The closing parts of an oil sampling valve sit in one screwed insert. Heights are from the floor of the housing's well, where it stops.

The well is 9.3 mm across up to 1.4 mm, widens to 10 mm at 2.4, and is threaded M11 x 1 from 4 to 16 mm. The insert must seal in it. From below, a spring pushes a 4.5 mm steel ball upwards; it gives 5.4 N with the ball's centre at 11.5 mm. From above comes the adapter's hollow 3 mm pin, whose slotted tip stops at 12.3 mm. The pin must be sealed before it opens the valve. A pressed disc, 8 x 2.5 mm, will hold that seal in.

When not in use, a cap's rubber disc presses on the insert's top at 19.5 mm. Bought O-rings available: 7.5 x 1, 3.7 x 1 and 2.5 x 1.5. Gear oil to 121 °C; sample passage 3 mm or more. 2,000 a year.

At 5.4 N a bare metal seat would weep, so the ball closes on the 3.7 x 1 O-ring. The ring lies in a 5.7 mm groove behind a 4.8 mm lip, which keeps it in when the ball leaves. The edge of the 3.2 mm passage stops the ball, and limits the squeeze to 16%. The bores are 3.2 mm or more. The narrow spot is round the ball: pushed back the full 1.5 mm, it leaves a ring 0.54 mm wide, about the area of a 3 mm hole, and less by what the ball enters the pin's bore. A 30 degree funnel guides it home.

The pin's seal sits from 15 to 17 mm up, above the ball's top at 13.8, so it grips first. Its 5.4 mm gland presses the 1.5 mm cord by 20%.

On the 7.7 mm foot the 7.5 x 1 ring is squeezed about 19% in the well. A rounded 20 degree lead-in lets it stretch on without being cut.

I turn it from free-cutting steel and blacken it. Thread, foot and seat come from one chucking, so they run true. Two flats, 10 mm apart, take the spanner.

The model, in FreeCAD:

```python
"""Seat insert."""

import FreeCAD as App
import Part
from FreeCAD import Vector
from math import radians, tan

BREAK = 0.3  # edge break and lead-in
SQUEEZE = 0.2  # share by which seals are squeezed
THREAD_PLAY = 0.08  # metric screws are cut this much under size, to ISO 965 class 6g
M11_D = 11  # seat insert
PASSAGE_D = 3.2
BALL_ROOM_D = 6
BALL_ROOM_L = 10.4
FUNNEL_ANGLE = 30
SEAT_UP, SEAT_BORE, SEAT_CORD, SEAT_GROOVE_W, LIP_D = 13.1, 3.7, 1, 1.3, 4.8
INSERT_L = 19.5
INSERT_FOOT_D = 7.7
INSERT_FOOT = 1.4
INSERT_PILOT_D = 9.1
INSERT_LEAD, INSERT_LEAD_ANGLE, INSERT_LEAD_R = 0.5, 20, 0.1  # the insert's lead-in for its O-ring, after ISO 3601-2
INSERT_THREAD_FROM = 5
INSERT_AF = 10
INSERT_FLATS = 3
PROBE_D = 3
PROBE_CORD = 1.5
GLAND_H = 2
RETAINER_D, RETAINER_H = 8, 2.5
GLAND_D = PROBE_D + 2 * PROBE_CORD * (1 - SQUEEZE)
SEAT_GROOVE_D = SEAT_BORE + 2 * SEAT_CORD


def half_section(*corners):
    """The outline that is revolved about z, from corners (diameter, z)."""
    points = [Vector(d / 2, 0, z) for d, z in corners]
    return Part.Face(Part.makePolygon(points + points[:1]))


crest, lip = M11_D - THREAD_PLAY, SEAT_UP - SEAT_GROOVE_W
lead, funnel = (crest - INSERT_PILOT_D) / 2, (BALL_ROOM_D - LIP_D) / 2 / tan(radians(FUNNEL_ANGLE))

# The foot stretches its O-ring over a rounded lead-in, so that it stays on, and stops on the well's floor
body = half_section(
    (0, 0), (INSERT_FOOT_D - 2 * INSERT_LEAD * tan(radians(INSERT_LEAD_ANGLE)), 0), (INSERT_FOOT_D, INSERT_LEAD),
    (INSERT_FOOT_D, INSERT_FOOT), (INSERT_PILOT_D, INSERT_FOOT), (INSERT_PILOT_D, INSERT_THREAD_FROM),
    (crest, INSERT_THREAD_FROM + lead), (crest, INSERT_L - BREAK), (crest - 2 * BREAK, INSERT_L), (0, INSERT_L),
).revolve(Vector(0, 0, 0), Vector(0, 0, 1), 360)
lead_edges = [
    e for e in body.Edges
    if isinstance(e.Curve, Part.Circle) and e.Curve.Center.z < INSERT_LEAD + 1e-4
]
body = body.makeFillet(INSERT_LEAD_R, lead_edges)

# Ball chamber, and a funnel to the lip that keeps the seat's O-ring in; the passage's edge limits its squeeze
body = body.cut(
    half_section(
        (0, 0), (BALL_ROOM_D + 2 * BREAK, 0), (BALL_ROOM_D, BREAK), (BALL_ROOM_D, BALL_ROOM_L), (LIP_D, BALL_ROOM_L + funnel),
        (LIP_D, lip), (SEAT_GROOVE_D, lip), (SEAT_GROOVE_D, SEAT_UP), (PASSAGE_D, SEAT_UP), (PASSAGE_D, INSERT_L),
        (0, INSERT_L),
    ).revolve(Vector(0, 0, 0), Vector(0, 0, 1), 360)
)

# The gland's wall presses the probe seal on the adapter's pin
gland_h = RETAINER_H + GLAND_H
body = body.cut(Part.makeCylinder(GLAND_D / 2, gland_h, Vector(0, 0, INSERT_L - gland_h)))
body = body.cut(Part.makeCylinder(RETAINER_D / 2, RETAINER_H, Vector(0, 0, INSERT_L - RETAINER_H)))

# Spanner flats
for y in (INSERT_AF / 2, -INSERT_AF / 2 - M11_D):
    body = body.cut(Part.makeBox(2 * M11_D, M11_D, INSERT_FLATS, Vector(-M11_D, y, INSERT_L - INSERT_FLATS)))

result = body.removeSplitter()
Part.show(result)
```
